I need the housing of the hand valve that works the toy arm's claw. Datum: the rotor's axis is z, the lever points along +x, and z = 0 is the lever's middle.

The valve hangs on the ends of two frames. Their end faces are at x = −12.1, with 7.2 mm sockets, 8.4 mm deep, at y = ±10, z = 0. Inside, a 20 mm rotor is pressed by a 50 N spring against a 2 mm rubber sheet, whose far face lies on the housing at z = 4. The sheet has 2 mm ports on a 7.5 mm radius: supply at 0°, work at ±40°, exhaust at ±80°. Supply and work take hoses of 4 × 2.5 mm, which children push on by hand.

The 6 mm lever swings 20° each way and must be stopped there. A cover closes the side at z = −6 and reaches 1.3 mm inside; its holes for 2.2 × 9.5 tapping screws are at (7.8, 13) and (−7.8, −13). Air is at 2.5 bar, 4.5 at most. 50,000 a year.

Everything enters from the cover's side, so the housing is an open box of ABS, 24.4 × 34 × 12 mm with 1.5 mm walls. One core forms the chamber, the lever's slot and the hose bores, and draws straight out.

The roof is 2 mm thick and backs the rubber sheet at z = 4. Three barbed nipples stand on it, 3.2 mm with a 3.6 mm barb. Their axes are 2 × 7.5 × sin 20° = 5.1 mm apart, so 4 mm hoses have only about 1 mm between them. The supply nipple therefore stands 8 mm further out, where fingers can grip its hose.

The barbs need a pair of splits along x. The mould opens along z, and drawing 3.6 mm through 3.2 mm would squeeze the ABS by 11%, too much to strip. Nipples on the exhausts would block the splits, as each would be only 7.5 × (sin 80° − sin 40°) = 2.6 mm from its work nipple in y. The exhausts take no hose, so they have no nipples, and their bores end at the roof's outer face, z = 6. The other three are 7.5 × sin 40° = 4.8 mm apart in y and at most 4.5 mm thick, so the splits, stepped to meet on each axis, free them.

The slot in the front wall is 15.5 mm wide, and its sides stop the 6 mm lever at 20° each way. Two bosses in opposite corners, clear of the rotor, have pilot holes of about 1.7 mm for the screws. Two 5 mm friction pegs on the back plug into the frames.

CAD program (build123d, mm):

```python
"""Valve body."""

import functools
import math
from build123d import *

PITCH, GAP = 10, 0.2  # GAP is the play between two layers
BAR = PITCH - GAP  # section of every rod and frame
HALF = BAR / 2
DRAFT = 1
SLOPE, HOLE_SLOPE, POLISHED_SLOPE = (math.tan(math.radians(a)) for a in (DRAFT, 0.8, 0.3))  # the second is the draft of the sockets that the pegs follow; the other two are not used here
HOLE = 7.2  # a plain bore, at its waist
PEG_LENGTH = 5
GRIP = 0.09
RIB_WIDTH, RIB_HEIGHT = 1, 0.1
NIPPLE_D, NIPPLE_BARB, NIPPLE_BORE, NIPPLE_LENGTH, TUBE_D = 3.2, 0.2, 1.2, 7, 4
VALVE_X, VALVE_HALF, VALVE_Z, VALVE_WALL = (-11.9, 12.5), 17, (-6, 6), 1.5
VALVE_ROOF = 4
COVER_PAD = 1.3
PORT_R = 7.5
PORT_STEP = 40
VALVE_SCREWS = [(7.8, 13), (-7.8, -13)]
VALVE_BOSS = 5
VALVE_LEVER_D = 6


def polar(r, angle):
    return r * math.cos(math.radians(angle)), r * math.sin(math.radians(angle))


def profile(*points):
    """A half section (radius, height) to revolve about z."""
    with BuildSketch(Plane.XZ) as section:
        Polygon(*points, align=None)
    return section.sketch


def turned(*points):
    with BuildPart() as body:
        revolve(profile(*points), Axis.Z)
    return body.part


def hole_r(depth):
    """Radius of a kit hole at a depth under its face."""
    return HOLE / 2 + (HALF - depth) * HOLE_SLOPE


def plug_r(z):
    """Radius of what is tight in a kit hole, at z from midway between two layers."""
    return hole_r(z - GAP / 2) + GRIP / 2


@functools.cache
def rib_relief(root, tip):
    """What is taken off a stud to leave its four ribs; root and tip are the stud's radius and height at its two ends."""
    (root_r, low), (tip_r, high) = root, tip
    with BuildPart() as relief:
        revolve(profile((root_r - RIB_HEIGHT, low), (HALF, low), (HALF, high), (tip_r - RIB_HEIGHT, high)), Axis.Z)
        with BuildSketch(Plane.XY.offset(low)):
            add(cross(RIB_WIDTH, 2 * PITCH))
        extrude(amount=high - low, mode=Mode.SUBTRACT)
    return relief.part


@functools.cache
def plug(length):
    """A ribbed stud that follows the hole's draft, with a lead-in at its tip."""
    root = (plug_r(-0.6), -0.6)
    with BuildPart() as stud:
        revolve(profile((0, -0.6), root, (plug_r(length - 0.6), length - 0.6), (plug_r(length) - 0.45, length - 0.06), (0, length)), Axis.Z)
        add(rib_relief(root, (plug_r(length), length)), mode=Mode.SUBTRACT)
    return stud.part


PEG_CORE = (2.6, 3, 5.8)  # length, width and depth of the pocket in a peg's underside


@functools.cache
def peg():
    """Stands on a face at x = 0 toward +x."""
    with BuildPart() as stud:
        with Locations(Pos(GAP / 2, 0) * Rot(0, 90, 0)):
            add(plug(PEG_LENGTH))
        with BuildSketch(Plane.XY.offset(-plug_r(0))), Locations((PEG_LENGTH / 2 - 0.2, 0)):
            Rectangle(*PEG_CORE[:2])
        extrude(amount=PEG_CORE[2], taper=DRAFT, mode=Mode.SUBTRACT)
    return stud.part


@functools.cache
def cross(arm, d):
    with BuildSketch() as section:
        Rectangle(d + 1, arm)
        Rectangle(arm, d + 1)
        Circle(d / 2, mode=Mode.INTERSECT)
    return section.sketch


@functools.cache
def nipple(length=NIPPLE_LENGTH, root=0.6):
    """A barbed hose nipple along +z, for a tube of 4 x 2.5."""
    r = NIPPLE_D / 2
    return turned((0, -root), (TUBE_D / 2, -root), (TUBE_D / 2, 1), (r + 0.1, 1.2), (r, length - 2.7), (r + NIPPLE_BARB, length - 2.5), (r - 0.1, length), (0, length))


VALVE_PORTS = [polar(PORT_R, k * PORT_STEP) for k in range(-2, 3)]  # exhaust, work, supply, work, exhaust
HOSE_PORTS = VALVE_PORTS[1:-1]  # nipples on the exhausts would block the splits that free the barbs along x
VALVE_MIDDLE, VALVE_LENGTH = sum(VALVE_X) / 2, VALVE_X[1] - VALVE_X[0]
VALVE_THROW = PORT_STEP / 2
LEVER_SLOT = VALVE_X[1] * math.tan(math.radians(VALVE_THROW)) + VALVE_LEVER_D / 2 / math.cos(math.radians(VALVE_THROW))
ROTOR_FOOT = VALVE_Z[0] + COVER_PAD
VALVE_NIPPLE = 10
SLOT_TOP = VALVE_LEVER_D / 2 + 0.7
PORT_STEMS = [0, 0, 8, 0, 0]  # the supply nipple stands out beyond its neighbours, so that its tube can be gripped


def valve_corners(beyond):
    return [(x + math.copysign(beyond, x), y + math.copysign(beyond, y)) for x, y in VALVE_SCREWS]


with BuildPart() as body:
    with BuildSketch(), Locations((VALVE_MIDDLE, 0)):
        RectangleRounded(VALVE_LENGTH, 2 * VALVE_HALF, 1)
    extrude(amount=VALVE_Z[1], both=True, taper=DRAFT)
    with Locations([Pos(VALVE_X[0], y) * Rot(0, 0, 180) for y in (-PITCH, PITCH)]):
        add(peg())
    with BuildSketch(Plane.XY.offset(VALVE_Z[0])), Locations((VALVE_MIDDLE, 0)):
        Rectangle(VALVE_LENGTH - 2 * VALVE_WALL, 2 * (VALVE_HALF - VALVE_WALL))
    extrude(amount=VALVE_ROOF - VALVE_Z[0], taper=DRAFT, mode=Mode.SUBTRACT)
    with Locations((VALVE_X[1], 0, SLOT_TOP)):
        Box(2 * VALVE_WALL + 1, 2 * LEVER_SLOT, 10, align=(Align.CENTER, Align.CENTER, Align.MAX), mode=Mode.SUBTRACT)
    for port, stem in zip(VALVE_PORTS, PORT_STEMS):
        base, tip = VALVE_Z[1] + stem, VALVE_Z[1] + stem + VALVE_NIPPLE
        with Locations(port):
            if port in HOSE_PORTS:
                add(turned((0, VALVE_ROOF), (TUBE_D / 2 + 0.3, VALVE_ROOF), (TUBE_D / 2 + 0.1, base + 0.3), (0, base + 0.3)))
                with Locations((0, 0, base)):
                    add(nipple(VALVE_NIPPLE))
            add(turned((0, VALVE_ROOF), (NIPPLE_BORE / 2 + 0.2 + stem / 32, VALVE_ROOF), (NIPPLE_BORE / 2, tip), (0, tip)), mode=Mode.SUBTRACT)
    with BuildSketch(Plane.XY.offset(VALVE_ROOF)), Locations(valve_corners(0.7)):
        RectangleRounded(VALVE_BOSS + 1.4, VALVE_BOSS + 1.4, 2)
    extrude(amount=ROTOR_FOOT - VALVE_ROOF, taper=DRAFT)  # the screws' bosses
    with Locations(VALVE_SCREWS):
        add(turned((0, ROTOR_FOOT), (1.2, ROTOR_FOOT), (0.9, ROTOR_FOOT + 0.5), (0.84, VALVE_ROOF - 1), (0, VALVE_ROOF - 1)), mode=Mode.SUBTRACT)

result = body.part
```
